Each of five stacked trays carries its own three upright bars, one a phase, which feed two capacitor steps. Heights are from the bar's middle, which lies 132 mm above the tray's underside.

- Carries 623 A, and 25 kA for 1 s.
- Trays repeat every 280 mm. Link plates with holes 80 mm apart join bar to bar by M12 bolts from the front. No one can reach behind with a spanner.
- Must stay within heights −128 and +124, so that a tray slides out.
- Two supports hold it by 8.6 mm pegs at ±67 mm. Their seats take a bar 40 mm wide and 10 mm thick.
- A feed for the fuses bolts on with M8: at +33 mm for one phase, 0 for the next, −33 mm for the third.
- Needed: 3,000 a year, preferably all alike.

Trays at 280 mm and links of 80 mm put the end holes 280 − 80 = 200 mm apart. With 20 mm from each hole's middle to the bar's end, the bar is 240 mm long and stays inside its room at both ends.

The supports fix the section, 40 × 10 mm. It carries 623/400 = 1.6 A/mm², a cool figure for copper, so flat bar is simply sawn and drilled.

The end holes are 13.5 mm. Behind each, a seat 17 mm across and 3.5 mm deep takes a pressed-in nut, so the link's bolt is tightened from the front alone.

Down the middle run five 9 mm holes. The outer two hang on the supports' pegs. The inner three are at +33, 0 and −33 mm, though any one bar uses only one of them. That makes one bar for all three phases, and a 9 mm hole leaves 31 mm of width, more than the 26.5 mm at the ends.

The bar stays bare copper; the links and spacers that bolt to it are tinned.

The model, in OpenSCAD:

```openscad
// Busbar, drawn lying on its back: y is the height from the bar's middle, and z = 0 is its back.

$fn = 96;

BAR_WIDE = 40;
BAR_THICK = 10;
BAR_LENGTH = 240;
BAR_HOLE = 13.5;
BAR_END = 20;
NUT_SEAT = [17, 3.5];
GEAR_Z = 132;
COMB_ZS = [GEAR_Z - 67, GEAR_Z + 67];
TAP_HOLE = 9;
FUSE_PITCH = 33;
eps = 0.01;

function spread(count, pitch, middle = 0) =
    [for (k = [0 : count - 1]) middle + pitch * (k - (count - 1) / 2)];

module holes(d, ys) {
    for (y = ys)
        translate([0, y, -eps])
            cylinder(d = d, h = BAR_THICK + 2 * eps);
}

// Seats for press nuts, drilled into a bar's back.
module nut_seats(ys) {
    r = NUT_SEAT[0] / 2;
    deep = NUT_SEAT[1];
    for (y = ys)
        translate([0, y, 0])
            rotate_extrude()
                polygon([[0, -eps], [r, -eps], [r, deep], [0, deep + r * tan(31)]]);
}

ends = spread(2, BAR_LENGTH - 2 * BAR_END);

difference() {
    translate([-BAR_WIDE / 2, -BAR_LENGTH / 2, 0])
        cube([BAR_WIDE, BAR_LENGTH, BAR_THICK]);
    holes(BAR_HOLE, ends);
    nut_seats(ends);
    holes(TAP_HOLE, concat(spread(3, FUSE_PITCH), [for (z = COMB_ZS) z - GEAR_Z]));
}
```
